- Hidden inner half of a puzzle's edge piece. It sits between two corner pieces whose axes meet at the datum at 109.5 degrees, and travels with whichever turns.
- Corner pieces: flat contact square to each axis, 6.94 mm out. Inside, they form a spherical room of 13.8 mm radius. The edge must hook into it under both corners, since nothing else holds it. Springs of up to 6.3 N press the corners on.
- Six identical edges share the room and pass each other in turns.
- Clicks: a 4 mm ball, 17 mm from each axis, presses on each flat with about 1 N and must drop in by 0.5 mm, where 0.7 N still holds it. Between edges it stands 0.73 mm proud and must be picked up without a second click.
- Outer cap, ABS, permanent: a 5.9 mm spigot whose end lies 20 mm out, midway between the axes.
- 1,800,000 a year.

Only the foot keeps this piece in the puzzle. It is an arch 2 mm thick at its middle, with lips that reach 3 mm past both flats. I give it a radius of 13.3 mm in the 13.8 mm room, so that it bears in its middle and its ends stay clear. The ends are bevelled and cut back 0.8 mm from the lips of passing edges.

Each flat has a conical recess with a slope of 32 degrees for the click. A shallow, tilted groove, rounded to a radius of 2.1 mm, runs out toward the hidden corners. It begins 25 degrees of turn from the click and lets the ball out and in gradually.

Lips, recesses and grooves all face sideways, so two straight slides form them in an injection mould. ABS suits the cemented cap. Its spigot enters a post with a 6.0 mm socket, which leaves 0.1 mm for the cement.

CAD program (CadQuery, mm):

```python
"""Edge body."""

from math import acos, cos, degrees, radians, sin, sqrt, tan
import cadquery as cq

CELL = 34  # side of one of the nine triangles of a face
CUT = CELL / sqrt(24)  # the plane on which a layer turns; the axis springs hold centres and edges together on it
FACE = 3 * CUT
SPREAD = degrees(acos(-1 / 3))  # between two axes
RIDGE_R = 1.5
BORDER_R = 0.8
GAP = 0.2  # running clearance
WALL, RIB, DRAFT = 1.5, 1.2, 0.6
ROOM_R, FOOT_T, LIP, LIP_CHAMFER = 13.8, 2, 3, 0.5
FOOT_CROWN = 0.5  # a foot is rounder than the room: it bears in its middle and is 0.2 clear at its ends
FOOT_END_GAP = 0.8  # from the end of a standing foot to the lips of a turning layer
FOOT_BEVEL_AT, FOOT_BEVEL = 44, 20  # lead-in at each end: degrees from the foot's middle, and its slope
SPIGOT_D = 6
POST_TOP = 26
POST_SPIGOT_L = 6
GATE_FLATS = 30  # across the top corners of an edge body, so that the gate's stub stays behind the sliding face
BALL_D = 4
POCKET_D = 4.2
LAYER_ORBIT, LAYER_CLICK, LAYER_SLOPE = 17, 0.5, 32
RAMP_START, RAMP_TILT = 25, 9  # degrees of turn at which an edge's ramps begin, and the tilt of their ring
KEEL_L = 28.6  # an edge body ends where its ramps run out, under the corners of its cap
AXIS_X, AXIS_Z = sin(radians(SPREAD / 2)), cos(radians(SPREAD / 2))
EDGE_AXES = [
    cq.Vector(-AXIS_X, 0, AXIS_Z),
    cq.Vector(AXIS_X, 0, AXIS_Z),
    cq.Vector(0, AXIS_X, -AXIS_Z),
    cq.Vector(0, -AXIS_X, -AXIS_Z),
]
UP = cq.Vector(0, 0, 1)


def block(*planes):
    """A block trimmed to what lies behind all the planes."""
    stock = cq.Workplane("XY").box(6 * CELL, 6 * CELL, 6 * CELL)
    for plane in planes:
        stock = stock.cut(cq.Workplane(plane).rect(20 * CELL, 20 * CELL).extrude(20 * CELL))
    return stock


def below(height, way=UP):
    return cq.Plane(way * height, None, way)


def above(height, way=UP):
    return below(-height, -way)


def on_layers(tool, height):
    """The tool at a height on the axis of each of the two layers that the edge belongs to."""
    first = tool.translate((0, 0, height)).rotate((0, 0, 0), (0, 1, 0), -SPREAD / 2)
    second = first.rotate((0, 0, 0), (0, 0, 1), 180)
    return cq.Workplane("XY").newObject([first.val(), second.val()])


def edge_cell(inset=0):
    return block(*[above(CUT + inset, axis) for axis in EDGE_AXES[:2]],
                 *[above(inset - FACE, axis) for axis in EDGE_AXES[2:]])


def edge_cap_side():
    # All above the zigzag seam of cap and body: a mitre in the grooves between the pieces
    middle = cq.Vector(0, 0, 2 * CUT * sqrt(3))
    low, high = (CUT + BORDER_R) * sqrt(3), (FACE - RIDGE_R) * sqrt(3) + RIDGE_R - BORDER_R
    side = block(above(high))
    for other in EDGE_AXES[2:]:
        side = side.union(block(above(low), *[cq.Plane(middle, None, other - own) for own in EDGE_AXES[:2]]))
    return side


def edge_blank():
    return edge_cell().edges(">Z").fillet(RIDGE_R).faces("<Z").edges().fillet(BORDER_R)


def recess(click, slope):
    """Conical seat of a detent ball, sunk along z."""
    slope, depth = radians(slope), click + GAP / 2
    rim = (BALL_D / 2 / cos(slope) - BALL_D / 2 + click) / tan(slope)
    return cq.Workplane(obj=cq.Solid.makeCone(rim, rim - depth / tan(slope), depth))


lip = CUT - LIP
lip_r = sqrt(ROOM_R ** 2 - lip ** 2) - LIP_CHAMFER
# its chamfered lips overhang both sliding faces; its ends let the lips of a turning layer pass
foot = (
    cq.Workplane("XY")
    .sphere(ROOM_R - FOOT_CROWN)
    .rotate((0, 0, 0), (0, 1, 0), 90)
    .translate((0, 0, FOOT_CROWN))
)
lips = cq.Workplane(obj=cq.Solid.makeCone(lip_r, lip_r + ROOM_R, ROOM_R)).rotate((0, 0, 0), (0, 0, 1), 180)
for cone in on_layers(lips, lip).vals():
    foot = foot.intersect(cq.Workplane(obj=cone))
bevel = radians(FOOT_BEVEL_AT + FOOT_BEVEL)
foot = foot.intersect(block(
    *[below(lip - FOOT_END_GAP, axis) for axis in EDGE_AXES[2:]],
    *[below((ROOM_R - GAP) * cos(radians(FOOT_BEVEL)), cq.Vector(0, way * sin(bevel), cos(bevel)))
      for way in (1, -1)],
))

# socket for the cap's spigot
post_r = SPIGOT_D / 2 + RIB
socket_r = SPIGOT_D / 2 + POST_SPIGOT_L * tan(radians(DRAFT))
post_l = CELL / 2
spread = post_l * tan(radians(DRAFT))
post = (
    cq.Workplane("XZ")
    .polyline([
        (socket_r, POST_TOP),
        (post_r, POST_TOP),
        (post_r + spread, POST_TOP - post_l),
        (socket_r - spread, POST_TOP - post_l),
    ])
    .close()
    .revolve(360, (0, 0, 0), (0, 1, 0))
    .intersect(edge_cell(WALL))
)

# they ease a layer ball out onto its mouth at one hidden corner, and pick it up at the other
ramps = (
    cq.Workplane(obj=cq.Solid.makeTorus(LAYER_ORBIT, POCKET_D / 2))
    .rotate((0, 0, 0), (0, 0, 1), 180)
    .rotate((0, 0, 0), (0, 1, 0), RAMP_TILT)
    .translate((0, 0, LAYER_ORBIT * sin(radians(RAMP_TILT)) * cos(radians(RAMP_START)) - POCKET_D / 2))
)

body = (
    edge_blank()
    .cut(edge_cell(WALL))
    .cut(edge_cap_side())
    .cut(on_layers(ramps, CUT))
    .cut(on_layers(recess(LAYER_CLICK, LAYER_SLOPE).translate((LAYER_ORBIT, 0, 0)), CUT))
    .intersect(cq.Workplane("XY").box(GATE_FLATS, KEEL_L, 3 * CELL))
    .union(foot)
    .union(post)
    .cut(cq.Workplane("XY").sphere(ROOM_R - FOOT_T).rotate((0, 0, 0), (0, 1, 0), 90))
)

result = body
```
